- Outer half shell of a toy robot's right foot. It houses the drive and carries the leg.
- Datum: X aft from the ankle, Y up from the floor, Z outward from the foot's centre plane, where the inner half meets it.
- Ankle: 3 mm steel pin at X 0, Y 51; the shin's boss begins at Z 12.3 and rocks 8° each way.
- Levelling link: 4 mm trunnion at X −13, Y 39, from Z 1.7 to 5.7.
- Gear case: face at Z 9.1, with 3 mm pegs, 3 mm long, at (−30, 15) and (−2, 29).
- Wheel: 24 mm, centred at (14, 12), reaching Z 17.6.
- A leg rod, 2.4 mm thick, rises at Z 10.7 and leaves the top near X 13.
- The sole closes the foot below Y 4.5.
- Trim pegs of 2.5 mm: side (−15, 16) and (1, 16); at the joint, toe Y 11 and 21, instep X −27 and −37.
- Load on the ankle: the robot's whole weight, 5 N, and 42 N from the leg rod if the leg jams at mid-stroke.
- 200,000 a year.

Pin, trunnion and gear case pegs all run along Z, so a half shell split on the centre plane can carry them in bores that draw straight out. It is moulded in ABS with a 1.3 mm wall and stands 27.5 mm deep, which clears the wheel.

A collar rises to Y 46.5, and from it a lug reaches up round the ankle pin. The lug ends at Z 12.1, 0.2 short of the shin's boss. Its 3.1 mm bore bears only on the outer 3 mm and is relieved behind. Even alone it would see 47/(3 × 3) = 5.2 MPa.

Two posts take the gear case's pegs in 3.1 mm bores, so the weight passes on to the drive. A separate boss holds the link's trunnion. Slots in the collar's top let link and leg rod through, and one between them pairs with the inner half's, where the motor's leads pass; the slots' edges lean 3° because mould steel meets steel there.

Two screw bosses with short spigots line up the inner half. Holes and half holes locate the trim pieces.

The part in build123d (millimetres):

```python
"""Foot outer right. Drawn as the left one and mirrored, so it lies at negative Z: here Z points inward, against the brief's."""

import math
from bisect import bisect
from collections import namedtuple
from functools import cache
from itertools import accumulate
from build123d import *

Form = namedtuple("Form", "centre reach height corners full taper", defaults=[(0, 0)])
LIMB_WALL = 1.3
DRAFT, CORE_DRAFT, SKIN_DRAFT = 1.0, 0.6, 1.5
SHUT_DRAFT = 3  # of a hidden opening's edge, where one half of the mould shuts on the other
COVE = 0.7  # inside radius between walls
TALL = 42  # higher than any half shell
PILOT_D, PILOT_DEPTH, CLEAR_D = 1.84, 9.5, 2.6
BOSS_D, WELL_D, WELL_BORE, SEAT = 4.4, 6.8, 4.7, 2.2
SPIGOT_D, SPIGOT_H, SPIGOT_PLAY = 3.8, 1.0, 0.15
PEG_HOLE = 2.6
LEAD = 0.4
SHIN_X = 31.5
FOOT_X = 33.5
ANKLE_Z = 51
LINK_OFFSET = (-13, -12)  # the levelling link's pins, from knee and ankle (x, y)
PIN_BORE = 3.1
PIN_BOSS_D, PIN_BOSS_FROM = 5.8, 14.3
ROD_PLAY = 0.15
FOOT_FROM = 4.5
FOOT = Form((-9, FOOT_FROM), (43, 38.5, 50, 38.5), 27.5, (3, 2.55, 2.55, 3), (3.1, 2.7, 2.15, 2.7))
ANKLE, ANKLE_HALF, ANKLE_TOP, ANKLE_CORNER = (-19.5, 18), 16.2, 46.5, 5
ANKLE_LUG_D, ANKLE_LAND, ANKLE_SLOTS = 6.4, 3, [(-16.6, -9, 2.2), (-9.6, -5, 6.5), (7.5, 16.6, 12.6)]  # slots: from, to, half width
TRUNNION_D, TRUNNION_L, TRUNNION_BOSS_D = 4, 4, 7  # the levelling link's lower pivot
FOOT_SCREWS = [(-39, 29.8), (23, 27)]  # the front one lies 3 higher, over the gear case
COVER_PEGS = [(-15, 16), (1, 16)]
TOE_PEGS = (11, 21)
INSTEP_PEGS = (-27, -37)
LEVELLING_LINK = (3.4, 1.6, 3)
CASE_HALF = 9.1
CASE_PEGS = [(-30, 15), (-2, 29)]


def shape(corners, grow=0):
    """A face through corners (x, y) or (x, y, radius), grown all round by so much."""
    area = sum(a[0] * b[1] - b[0] * a[1] for a, b in zip(corners, corners[1:] + corners[:1]))
    corners = corners if area > 0 else corners[::-1]
    points, moved = [Vector(c[:2]) for c in corners], []
    for k, corner in enumerate(corners):
        into, out = (points[k] - points[k - 1]).normalized(), (points[(k + 1) % len(points)] - points[k]).normalized()
        at = points[k] + (into + out).cross(Vector(0, 0, grow)) / (1 + into.dot(out))
        moved.append((at, corner[2] + grow * math.copysign(1, into.cross(out).Z) if len(corner) > 2 else 0))
    face = Face(Wire.make_polygon([at for at, _ in moved]))
    for at, radius in moved:
        if radius > 0.1:
            face = face.fillet_2d(radius, face.vertices().sort_by_distance(at)[:1])
    return face


def oblong(x0, x1, y0, y1, radius=0, grow=0):
    return shape([(x, y, radius) if radius else (x, y) for x, y in ((x0, y0), (x1, y0), (x1, y1), (x0, y1))], grow)


def slab(face, z0, z1, draft=DRAFT):
    """A face drawn from z0 to z1; it narrows on the way by the draft, or widens if that is negative."""
    solid = Solid.extrude(Pos(0, 0, z0) * face, (0, 0, z1 - z0))
    walls = [f for f in solid.faces() if abs(f.normal_at().Z) < 0.5]
    return solid.draft(walls, Plane((0, 0, z0), z_dir=(0, 0, z1 - z0)), draft) if draft else solid


def pad(face, z0, z1, radius, draft=DRAFT, only=None):
    """A slab with its top edges rounded: all of them, or those along one axis."""
    solid = slab(face, z0, z1, draft)
    edges = solid.faces().sort_by(Axis.Z)[-1].edges()
    return solid.fillet(radius, edges.filter_by(only, tolerance=3) if only else edges)


def turned(profile, axis=Axis.Y):
    """A body of revolution about X, Y or Z through (radius, distance along the axis)."""
    body = Solid.revolve(Face(Wire.make_polygon([(r, 0, h) for r, h in profile])), 360, Axis.Z)
    return {0: Rot(0, 90, 0), 1: Rot(-90, 0, 0) * Rot(0, 0, 90), 2: Rot()}[tuple(axis.direction).index(1)] * body


def peg(at, d, z0, z1, draft=CORE_DRAFT):
    """A round pin or bore of diameter d at z0, which narrows toward z1."""
    return Pos(*at) * turned([(0, z0), (d / 2, z0), (d / 2 - abs(z1 - z0) * math.tan(math.radians(draft)), z1), (0, z1)], Axis.Z)


def seat(at, d, z0, z1, land=0):
    """A bore with a lead-in at its mouth z0, which narrows to the diameter d at z1."""
    inward = math.copysign(1, z1 - z0)
    throat = d / 2 + (abs(z1 - z0) - LEAD - land) * math.tan(math.radians(CORE_DRAFT))
    return Pos(*at) * turned([(0, z0), (throat + LEAD, z0), (throat, z0 + inward * LEAD), *[(d / 2, z1 - inward * land)] * (0 < land < abs(z1 - z0) - LEAD - 0.01), (d / 2, z1), (0, z1)], Axis.Z)


def rod(d, h0, h1, axis):
    return turned([(0, h0), (d / 2, h0), (d / 2, h1), (0, h1)], axis)


def form_point(form, turn, rise):
    """The point of a skin at an angle round its rim and an angle up from the parting plane."""
    c, s = math.cos(turn), math.sin(turn)
    across, along = (0 if c >= 0 else 2), (1 if s >= 0 else 3)
    n = form.corners[{(0, 1): 0, (2, 1): 1, (2, 3): 2, (0, 3): 3}[across, along]]
    m = form.full[across] * c * c + form.full[along] * s * s
    rim = (abs(c) ** n + abs(s) ** n) ** (-1 / n)
    x, y = rim * c * form.reach[across], rim * s * form.reach[along]
    ray = (abs(math.cos(rise)) ** m + abs(math.sin(rise)) ** m) ** (-1 / m)
    z = ray * math.sin(rise) * form.height
    r = ray * math.cos(rise) * (1 - math.tan(math.radians(SKIN_DRAFT)) * z / math.hypot(x, y))
    slim = 1 - form.taper[along // 2] * (math.hypot(r * y / form.reach[along], 0.15) - 0.15)
    return form.centre[0] + r * x * slim, form.centre[1] + r * y, z * slim


def even_steps(curve, start, end, count):
    """count + 1 values from start to end that lie evenly along a curve."""
    fine = [start + (end - start) * k / 120 for k in range(121)]
    points = [curve(t) for t in fine]
    run = [0, *accumulate(math.dist(a, b) for a, b in zip(points, points[1:]))]
    spots = [(min(bisect(run, s := run[-1] * k / count), 120), s) for k in range(count + 1)]
    return [fine[i - 1] + (fine[i] - fine[i - 1]) * (s - run[i - 1]) / (run[i] - run[i - 1]) for i, s in spots]


@cache
def form_net(form, around=44, rings=14, step=0.001):
    """Rings of points and normals on a skin, from its rim to its crown."""
    net = []
    for turn in even_steps(lambda t: form_point(form, t, 0), math.pi / 2, 2.5 * math.pi, around)[:-1]:
        at = lambda t, rise: Vector(form_point(form, t, rise))
        rises = even_steps(lambda rise: form_point(form, turn, rise), 0, math.radians(87), rings)
        net.append([(at(turn, r), (at(turn + step, r) - at(turn - step, r)).cross(at(turn, r + step) - at(turn, r)).normalized()) for r in rises])
    return list(zip(*net))


@cache
def dome(form, inset=0):
    """The solid under a skin, set in (or out, if negative) along its normals."""
    rings = [[p - normal * inset for p, normal in ring] for ring in form_net(form)]
    rings[0] = [p - Vector(normal.X, normal.Y).normalized() * inset for p, normal in form_net(form)[0]]
    rings[-1] = [Vector(p.X, p.Y, form.height - inset) for p in rings[-1]]
    return Solid.make_loft([Wire([Edge.make_spline(ring, periodic=True, parameters=list(range(len(ring) + 1)))]) for ring in rings])


def boss(at, z0=0):
    """A screw boss that stands on the wall and ends at z0, with its pilot hole."""
    return peg(at, BOSS_D, z0, TALL, -CORE_DRAFT) - peg(at, PILOT_D, z0, z0 + PILOT_DEPTH)


def spigot(at, z0=0):
    return peg(at, SPIGOT_D, z0, z0 - SPIGOT_H) - peg(at, PILOT_D, z0, z0 - SPIGOT_H, -CORE_DRAFT)


def well(at, z0=0):
    return peg(at, WELL_D, z0, TALL, -CORE_DRAFT)


def well_bore(at, floor=SEAT):
    return peg(at, WELL_BORE, floor, TALL, -CORE_DRAFT)


def well_holes(at):
    """Counterbore, clearance hole and the recess that takes the other half's spigot."""
    return [well_bore(at), peg(at, CLEAR_D, 0, SEAT, 0), peg(at, SPIGOT_D + SPIGOT_PLAY, 0, SPIGOT_H)]


def less(solid, cutters):
    for cutter in cutters:
        solid -= cutter
    return solid


def ankle_block(inset):
    block = pad(oblong(ANKLE[0] + inset, ANKLE[1] - inset, 25 - inset, ANKLE_TOP - 0.9 * inset), 0, ANKLE_HALF - inset, ANKLE_CORNER - inset, CORE_DRAFT, Axis.Y)
    return block.fillet(COVE, block.faces().sort_by(Axis.Y)[-1].edges().sort_by(Axis.Z)[1:]) if inset else block


def under_foot():
    return slab(oblong(-70, 50, -50, FOOT_FROM), 0, TALL, -CORE_DRAFT)


def foot_notches():
    slots = [slab(oblong(x0, x1, ANKLE_TOP - 3, ANKLE_TOP + 2), 0, half, SHUT_DRAFT) for x0, x1, half in ANKLE_SLOTS]
    toe = [Pos(0, y) * rod(PEG_HOLE, -62, -53, Axis.X) for y in TOE_PEGS]
    return [*slots, *toe, *(Pos(x, 0) * rod(PEG_HOLE, 35, 46, Axis.Y) for x in INSTEP_PEGS)]


def link_foot_pin():
    return LINK_OFFSET[0], ANKLE_Z + LINK_OFFSET[1]


def foot_half(inner):
    posts = [peg(at, PIN_BOSS_D - 0.4, CASE_HALF + 0.05, TALL, -CORE_DRAFT) - peg(at, PIN_BORE, CASE_HALF, TALL) for at in CASE_PEGS]
    (x, y), link_end = link_foot_pin(), LEVELLING_LINK[0] / 2 + ROD_PLAY
    link = peg((x, y), TRUNNION_BOSS_D, link_end, TALL, -CORE_DRAFT) + slab(oblong(x - 1, x + 1, y, ANKLE_TOP), link_end + 1, TALL, -CORE_DRAFT)
    link = less(link, [seat((x, y), TRUNNION_D + 0.04, link_end, link_end + TRUNNION_L), peg((x, y), TRUNNION_D - 0.4, link_end, TALL)])
    lug_end = PIN_BOSS_FROM - 0.2 + (FOOT_X - SHIN_X) * (1 if inner else -1)
    lug = shape([(-2.5, ANKLE_TOP - 1), (2.5, ANKLE_TOP - 1), (ANKLE_LUG_D / 2, ANKLE_Z - 1.5), (ANKLE_LUG_D / 2, ANKLE_Z + ANKLE_LUG_D / 2, 3),
                 (-ANKLE_LUG_D / 2, ANKLE_Z + ANKLE_LUG_D / 2, 3), (-ANKLE_LUG_D / 2, ANKLE_Z - 1.5)])
    with BuildPart() as half:
        add(dome(FOOT))
        add(ankle_block(0))
        add(less(dome(FOOT, LIMB_WALL) + ankle_block(LIMB_WALL), [*posts, link, *map(well if inner else boss, FOOT_SCREWS)]), mode=Mode.SUBTRACT)
        add([under_foot(), *foot_notches()], mode=Mode.SUBTRACT)
        add(slab(lug, 0, lug_end, CORE_DRAFT))
        add([peg((0, ANKLE_Z), PIN_BORE, 0, lug_end, 0), peg((0, ANKLE_Z), PIN_BORE + 0.2, lug_end - ANKLE_LAND, 0, -CORE_DRAFT)], mode=Mode.SUBTRACT)
        add([peg(at, PEG_HOLE, 20, TALL, 0) for at in COVER_PEGS], mode=Mode.SUBTRACT)
        for at in FOOT_SCREWS:
            if inner:
                add(well_holes(at), mode=Mode.SUBTRACT)
            else:
                add(spigot(at))
    return half.part


@cache
def make_foot_outer_left():
    return foot_half(False)


piece = make_foot_outer_left()

with BuildPart() as part:
    add(piece)
    mirror(about=Plane.XY, mode=Mode.REPLACE)

result = part.part
```
